- Holds two inductive switches that tell a lifting table's control whether the table is down or up.
- Datum: the upper face of a 10 mm steel plate, and the vertical face of the moving steel yoke that the switches see.
- Switches: M12 × 1, 50 mm long, 4 mm range, each with two nuts, 17 mm across flats. They lie level, one above the other, at 35.3 and 85.3 mm, with their faces 2 mm from the yoke.
- Both heights must be adjustable by a few millimetres.
- The plate ends 9 mm short of the yoke's face. Seen from the switches' centre line, a bearing foot begins 16.5 mm to one side and a guide bush 19 mm to the other.
- Load: the switches' own weight, with jolts from a vehicle.
- 200 a year, indoors.

Two light switches above a flat plate need no more than an L. I laser-cut it from 3 mm S235, bend it once and zinc-plate it. At 28 mm wide it fits between the bearing foot and the bush.

The upright leg stands 14 mm from the yoke, clear of the plate's edge, and is 103 mm high. Each switch passes through an upright slot, 12.4 mm wide with 6 mm between its end centres. That gives 3 mm of adjustment up and down, while the switch's own thread sets the 2 mm gap. The nuts still bear on more than 2 mm of steel at each side of the slot.

The foot turns away from the yoke, under the switches' bodies, and reaches 44 mm overall. Two M5 screws in line, 16 mm apart, hold it, so it can't swing. They go in before the switches, while a key can still reach them from above.

The model, in CadQuery:

```python
"""Switch bracket, drawn where it stands in the vehicle.

Z runs up from the floor: the plate's upper face lies at Z = 190, the yoke's face at Y = 156 and the switches' centre line at X = 80.
"""

import cadquery as cq

CLEAR = {3: 3.4, 4: 4.5, 5: 5.5, 6: 6.6, 8: 9.0, 10: 11.0}  # clearance holes
PILLOW_H = 33.3  # shaft height
SHEET, SHEET_R = 3, 3  # light brackets
LIFT_Z = 180
LIFT_T = 10
THROW = 25
YOKE_NOSE = (21, 33)
SWITCH_X = 80
SWITCH_Y = 139
SWITCH_W = 28
SWITCH_FOOT = 98
SWITCH_SCREW_Y = (106, 122)
SWITCH_D = 12
LIFT_TOP = LIFT_Z + LIFT_T
CRANK_Z, STROKE = LIFT_TOP + PILLOW_H, 2 * THROW
ROLLER_Z = CRANK_Z - THROW
SWITCH_Z = [ROLLER_Z + sum(YOKE_NOSE) / 2 + up for up in (0, STROKE)]

back, foot = SWITCH_Y + SHEET, LIFT_TOP + SHEET
top = SWITCH_Z[1] + 18
bend_y, bend_z = SWITCH_Y - SHEET_R, foot + SHEET_R  # where the bend meets the flats

# The section of a light bracket that stands on the lift plate.
upstand = (
    cq.Workplane("YZ", origin=(SWITCH_X, 0, 0))
    .moveTo(SWITCH_FOOT, LIFT_TOP)
    .lineTo(bend_y, LIFT_TOP)
    .tangentArcPoint((back, bend_z), relative=False)
    .lineTo(back, top)
    .lineTo(SWITCH_Y, top)
    .lineTo(SWITCH_Y, bend_z)
    .tangentArcPoint((bend_y, foot), relative=False)
    .lineTo(SWITCH_FOOT, foot)
    .close()
    .extrude(SWITCH_W / 2, both=True)
)

switch_slots = (
    cq.Workplane("XZ", origin=(0, back, 0))
    .pushPoints([(SWITCH_X, z) for z in SWITCH_Z])
    .slot2D(6 + SWITCH_D + 0.4, SWITCH_D + 0.4, 90)
    .extrude(SHEET)
)

screw_holes = (
    cq.Workplane("XY", origin=(0, 0, LIFT_TOP))
    .pushPoints([(SWITCH_X, y) for y in SWITCH_SCREW_Y])
    .circle(CLEAR[5] / 2)
    .extrude(SHEET)
)

result = upstand.cut(switch_slots).cut(screw_holes)
```
